A cart's tube frame, 1,236 mm long and 422 mm high, needs closing on both long sides, 40 covers a year. Each side offers twelve M6 threads in two rows, 46 mm in from the frame's bottom and top edges, six to a row at 240 mm pitch about the middle; the welded frame may scatter by half a millimetre. A bumper covers the lowest 30 mm, and 1.5 mm end covers should be hidden at their edges. Behind the front half sits a 750 W compressor that needs cooling air, yet no finger may reach in. Hands will touch every edge.

Flat sheet does this job: 1.5 mm DC01, 1,239 x 390 mm, which covers the end covers' edges and starts 2 mm above the bumper. Having no folds, the same piece fits either side.

Carrying off 750 W with air 15 degrees warmer takes about 0.04 m3/s. I give it 33 x 15 square holes of 8 mm at 16 mm pitch, 317 cm2 in all, so the air passes at 1.3 m/s, in at one side and out at the other. An 8 mm hole stops a finger.

Those 495 holes decide the process. A turret punch with a cluster tool strikes nine at a time, where a laser would trace each one. The screw holes are 7.5 mm, to take up the frame's scatter. The sheet is too large to tumble, so a wheel brush breaks outline and grille by 0.3 mm on both faces. That brush misses the short edges through the sheet at the four corners: left square, they would stay sharp, where hands touch them too. So the punch rounds each corner to a 2 mm radius.

The model, in build123d:

```python
"""Side cover, drawn flat: x runs to the rear, from 1,028 mm behind the frame's front end; y runs up from the floor, 266 mm below the frame's bottom edge."""

from functools import cache
from build123d import *

DEBURR = 0.3  # the break on cut edges that a hand meets
FRAME_FRONT = -1028
FRAME_REAR = 208
FRAME_BOTTOM, FRAME_TOP = 266, 688
FRAME_LENGTH, FRAME_MID = FRAME_REAR - FRAME_FRONT, (FRAME_FRONT + FRAME_REAR) / 2
RAIL_H = 60
LOW_RAIL_Z, TOP_RAIL_Z = FRAME_BOTTOM + RAIL_H / 2, FRAME_TOP - RAIL_H / 2
SCREW_INSET = 16  # cover screws, from a rail's middle toward the opening
LOW_SCREW_Z, TOP_SCREW_Z = LOW_RAIL_Z + SCREW_INSET, TOP_RAIL_Z - SCREW_INSET
SIDE_SCREW_PITCH = 240
SIDE_SCREWS = [(k - 2.5) * SIDE_SCREW_PITCH for k in range(6)]
COVER_T = 1.5
COVER_BOTTOM = 298
COVER_HOLE = 7.5  # for M6, with room for the welded frame's scatter
GRILLE_X, GRILLE_Z, GRILLE_HOLE, GRILLE_PITCH, GRILLE_COUNT = -700, 470, 8, 16, (33, 15)
SIDE_COVER_SCREWS = [(FRAME_MID + x, z) for z in (LOW_SCREW_Z, TOP_SCREW_Z) for x in SIDE_SCREWS]
GRILLE_HOLES = [(GRILLE_X + (i - (GRILLE_COUNT[0] - 1) / 2) * GRILLE_PITCH, GRILLE_Z + (j - (GRILLE_COUNT[1] - 1) / 2) * GRILLE_PITCH) for j in range(GRILLE_COUNT[1]) for i in range(GRILLE_COUNT[0])]


def cut_outs(d, points):
    """Round holes in the sketch at hand."""
    with Locations(*points):
        Circle(d / 2, mode=Mode.SUBTRACT)


def break_edges(piece, thickness, holes=()):
    """Both rims of the outline, the windows and these round holes, on the flat or folded sheet at hand."""
    across_sheet = lambda edge: edge.geom_type == GeomType.LINE and abs(edge.length - thickness) < 0.01
    cut_faces = piece.faces().filter_by(lambda face: any(across_sheet(edge) for edge in face.edges()))
    chamfer([edge for edge in cut_faces.edges() if not across_sheet(edge) and (not edge.is_closed or round(2 * edge.radius, 2) in holes)], DEBURR)


def grille_hole():
    """Square, with both rims broken."""
    half = GRILLE_HOLE / 2
    side = [(half + DEBURR, 0), (half, DEBURR), (half, COVER_T - DEBURR), (half + DEBURR, COVER_T)]
    with BuildPart() as hole:
        for plane, mode in ((Plane.XZ, Mode.ADD), (Plane.YZ, Mode.INTERSECT)):
            with BuildSketch(plane):
                Polygon(*side, *[(-x, z) for x, z in reversed(side)], align=None)
            extrude(amount=GRILLE_HOLE, both=True, mode=mode)
    return hole.part


@cache
def make_side_cover():
    with BuildPart() as cover:
        with BuildSketch():
            with Locations((FRAME_MID, (COVER_BOTTOM + FRAME_TOP) / 2)):
                RectangleRounded(FRAME_LENGTH + 2 * COVER_T, FRAME_TOP - COVER_BOTTOM, 2)  # hands meet the corners too
            cut_outs(COVER_HOLE, SIDE_COVER_SCREWS)
        extrude(amount=COVER_T)
        break_edges(cover, COVER_T)
        with Locations(*GRILLE_HOLES):
            add(grille_hole(), clean=False, mode=Mode.SUBTRACT)  # cooling air for the compressor
    return cover.part


result = make_side_cover()
```
